Wanted: the pinion and axis of the second gear in a miniature servo gearbox. Heights in mm from the top face of its lower bush.

- Bushes: oiled bronze, bore 0.99 once fitted. The lower is 1.2 long, below the datum. The upper starts at 3.7, is 1.2 long, and has 0.6 of free hole beyond. The upper one comes down blind with the cover.
- Its own driven wheel: bore 3.0 H6, 0.6 thick, underside at 1.2, fixed to this part.
- It drives a 24-tooth wheel, module 0.3, 20°, shift −0.4, axis 4.95 away, at 2.1 to 2.7.
- Another wheel, Ø7.56 and also 4.95 away, passes at 0.2 to 0.8.
- End play 0.1.
- 7.6 N at the teeth; about 2,300 rpm; reversing; greased.
- Our grinder can't finish bores under 3 mm. 2,000 a year.

A hardened pinion turning on a fixed pin would need a ground bore of little over 1 mm, which the grinder can't do. So pinion and pivots are one piece of 16MnCr5: turned, hobbed, case-hardened, then ground outside. The pivots are 0.97 mm, for 0.02 mm of play.

The centre distance leaves 9 teeth. A shift of +0.4 thickens such small teeth at the root and matches the wheel's −0.4.

A hob can't run out against a wheel, so the teeth continue down through a stub ground to 3.02 mm. The separate wheel is pressed on it, 0.02 mm tight, up to the full 3.5 mm teeth.

Below the stub the shank is 1.6 mm, because the passing wheel comes within 1.17 mm of the axis. A short shoulder at the top gives the end play. The upper pivot is 0.4 mm longer than its bush and coned, so it finds the bore as the cover closes.

The part in CadQuery (millimetres):

```python
"""Second pinion."""

import math
import cadquery as cq

HIGH_SEAM = 20.8
WELL_FLOOR = 15.9
HANGER_END = 19.6
GEAR_CEILING = 22.95
PRESS = 0.02
END_PLAY = 0.1
MODULE = 0.3
PINION_TEETH = 9
SHIFT, PRESSURE_ANGLE, PINION_TIP_D = 0.4, 20, 3.5  # pinions are shifted out, wheels in
PINION_BACKLASH = 0.01
WHEEL_T, FINAL_WHEEL_T, WHEEL_BORE, GEAR_LEAD_IN = 0.6, 1.2, 3.0, 0.1
STUB_D = WHEEL_BORE + PRESS  # the pinions' toothed stubs, ground h6, in bores ground H6
LEVELS = [16.1, 17.1, 18.0, 18.9]  # the undersides of the four wheels
BUSH_BORE = 1.0
BUSH_L = 1.2
LONG_BUSH_L = 2.0
BUSH_CLOSURE, PIVOT_PLAY = 0.01, 0.02  # a bush's bore closes as it is pressed in, onto a mandrel that sizes it; the play is what is left then
PIVOT_D = BUSH_BORE - BUSH_CLOSURE - PIVOT_PLAY
PIVOT_L, PIVOT_BEYOND, SHANK_D, SHOULDER_H, LOWER_CONE, UPPER_CONE = 1.1, 0.4, 1.6, 0.1, 0.15, 0.25
PIN_SOCKET_D = 0.8
PIN_PLAY = 0.03
PIN_TOP = LEVELS[2] - SHOULDER_H
ARBORS = [(PIVOT_D, WELL_FLOOR, LEVELS[1], WHEEL_T, HANGER_END, BUSH_L),
          (PIN_SOCKET_D - PIN_PLAY, PIN_TOP, LEVELS[2], WHEEL_T, HIGH_SEAM, BUSH_L),
          (PIVOT_D, WELL_FLOOR, LEVELS[3], FINAL_WHEEL_T, GEAR_CEILING, LONG_BUSH_L)]


def toward(start, distance, degrees):
    return (start[0] + distance * math.cos(math.radians(degrees)), start[1] + distance * math.sin(math.radians(degrees)))


def tip_d(teeth, shift):
    return MODULE * (teeth + 2 + 2 * shift)


def gear_outline(teeth, shift, backlash):
    """Involute spur teeth, the first on the x axis."""
    alpha = math.radians(PRESSURE_ANGLE)
    pitch_r, tip_r, root_r = MODULE * teeth / 2, tip_d(teeth, shift) / 2, MODULE * (teeth / 2 - 1.25 + shift)
    base_r, thickness = pitch_r * math.cos(alpha), MODULE * (math.pi / 2 + 2 * shift * math.tan(alpha)) - backlash
    foot_r = max(base_r, root_r)
    flank_r = (foot_r + tip_r) / 2

    def flank(r, middle, side):
        roll = math.acos(min(base_r / r, 1))
        return toward((0, 0), r, middle + side * math.degrees(thickness / 2 / pitch_r + math.tan(alpha) - alpha - math.tan(roll) + roll))

    outline = cq.Workplane("XY").moveTo(*flank(root_r, 0, -1))
    for k in range(teeth):
        middle = 360 * k / teeth
        if foot_r > root_r:
            outline = outline.lineTo(*flank(foot_r, middle, -1))
        outline = (
            outline
            .threePointArc(flank(flank_r, middle, -1), flank(tip_r, middle, -1))
            .threePointArc(toward((0, 0), tip_r, middle), flank(tip_r, middle, 1))
            .threePointArc(flank(flank_r, middle, 1), flank(foot_r, middle, 1))
        )
        if foot_r > root_r:
            outline = outline.lineTo(*flank(root_r, middle, 1))
        outline = outline.threePointArc(toward((0, 0), root_r, middle + 180 / teeth), flank(root_r, middle + 360 / teeth, -1))
    return outline.close()


def tooth_gaps(height):
    """What the hob takes from a 9-tooth pinion's blank."""
    teeth = gear_outline(PINION_TEETH, SHIFT, PINION_BACKLASH).extrude(height)
    return cq.Workplane("XY").circle(PINION_TIP_D).extrude(height).cut(teeth)


def stepped(steps):
    """The section of a turned piece from its steps (diameter, from, to)."""
    points = [(0, steps[0][1]), *[(d / 2, z) for d, a, b in steps for z in (a, b)], (0, steps[-1][2])]
    return cq.Workplane("XZ").polyline(points).close()


def circle_at(d, z):
    return lambda e: e.geomType() == "CIRCLE" and math.dist((e.radius(), e.Center().z), (d / 2, z)) < 1e-4


def arbor_steps(k):
    """Arbor k from its foot upward, as (diameter, from, to) over its wheel's underside: pivot, shank, stub, teeth, shoulder, pivot."""
    pivot_d, stand, wheel_z, wheel_t, bush_face, bush_l = ARBORS[k]
    shoulder = bush_face - END_PLAY
    sizes = [pivot_d, SHANK_D, STUB_D, PINION_TIP_D, SHANK_D, PIVOT_D]
    ends = [stand - PIVOT_L, stand, wheel_z, wheel_z + wheel_t, shoulder - SHOULDER_H, shoulder, shoulder + bush_l + PIVOT_BEYOND]
    return [(d, a - wheel_z, b - wheel_z) for d, a, b in zip(sizes, ends, ends[1:])]


k = 0

_, _, teeth_end = arbor_steps(k)[3]
result = (
    stepped(arbor_steps(k))
    .revolve(360, (0, 0, 0), (0, 1, 0))
    .edges("<Z").chamfer(LOWER_CONE)
    .edges(">Z").chamfer(UPPER_CONE)
    .edges().filter(circle_at(STUB_D, 0)).chamfer(GEAR_LEAD_IN)
    .cut(tooth_gaps(teeth_end))
)
```
